- Shares a hanging load between two ropes. Datum: its centre; y runs from rope to rope.
- Ropes end in M6 eye bolts at y = 50 and -50, with nuts above and below for levelling.
- Below the centre a pivot lug is welded on, 30 mm long in y and 12 mm thick. The load hangs from it and rocks 17 degrees each way.
- Hose unions stand through it: one with an M20 thread and a 24 mm hexagon at (0, -77), and three with M12 threads and 14 mm hexagons at (19, -52), (-19, -52) and (-19, 52).
- Load: 700 N at most, half on each rope.
- It is part of the weight that the operator moves.
- 60 a year, used indoors.

Everything fastens through a flat face, so a single laser-cut plate of S235 does the job. It needs no bends, and the lug welds straight on.

The hexagons set the outline. The large one reaches y = -91 and the small ones x = 27, so both ends are 60 mm wide and rounded, and the plate is 190 mm long. Every union then seats fully. Both ends have the same outline but not the same holes, so the bare plate's centre of gravity lies 4 mm from the centre, toward +y. That does no harm, as the two ropes hold the plate level.

Between the ends only bending matters, so the waist narrows to 30 mm and saves weight. With 350 N on each rope, the moment at the lug's edge is 350 x 35 = 12,250 N mm. A section of 30 x 6 mm has 180 mm³, which gives 68 MPa. The union holes are 0.5 mm over the threads, and the eye bolts pass 6.6 mm holes.

The part in FreeCAD (millimetres):

```python
"""Rocker."""

import FreeCAD as App
import Part
from FreeCAD import Vector

CLEAR = {4: 4.5, 5: 5.5, 6: 6.6, 8: 9, 10: 11, 12: 13.5, 16: 17.5, 20: 21}
ROPE_AT = 50
UNIONS = {4: (12, 14, 12, 18, 4), 10: (20, 24, 16, 26, 6)}  # by tube: thread of 1 mm pitch, across flats, head, shank, lock nut
HOSES = {"supply": (10, (-28, -67), (0, -77)), "balance": (4, (0, -22), (19, -52)), "brake": (4, (0, 22), (-19, 52)), "set-down": (4, (-28, -40), (-19, -52))}  # tube, and place on outlet plate and rocker
ROCKER_T = 6
ROCKER_L = 190
ROCKER_W = 60
ROCKER_WAIST = 30


def holes(points, diameter):
    return [Part.makeCylinder(diameter / 2, ROCKER_T, Vector(x, y, 0)) for x, y in points]


def slot(y, length, width):
    r = width / 2
    low, high = y - length / 2 + r, y + length / 2 - r
    outline = Part.Wire([
        Part.LineSegment(Vector(r, low, 0), Vector(r, high, 0)).toShape(),
        Part.Arc(Vector(r, high, 0), Vector(0, high + r, 0), Vector(-r, high, 0)).toShape(),
        Part.LineSegment(Vector(-r, high, 0), Vector(-r, low, 0)).toShape(),
        Part.Arc(Vector(-r, low, 0), Vector(0, low - r, 0), Vector(r, low, 0)).toShape(),
    ])
    return Part.Face(outline).extrude(Vector(0, 0, ROCKER_T))


half, end = ROCKER_W / 2, ROCKER_L / 2
length = end - ROPE_AT + half
rocker = Part.makeBox(ROCKER_WAIST, 2 * ROPE_AT, ROCKER_T, Vector(-ROCKER_WAIST / 2, -ROPE_AT, 0))
rocker = rocker.multiFuse([slot(s * (end - length / 2), length, ROCKER_W) for s in (1, -1)]).removeSplitter()

cutters = holes([(0, s * ROPE_AT) for s in (1, -1)], CLEAR[6])
for tube, _, place in HOSES.values():
    cutters += holes([place], UNIONS[tube][0] + 0.5)
rocker = rocker.cut(cutters)

result = rocker
Part.show(result)
```
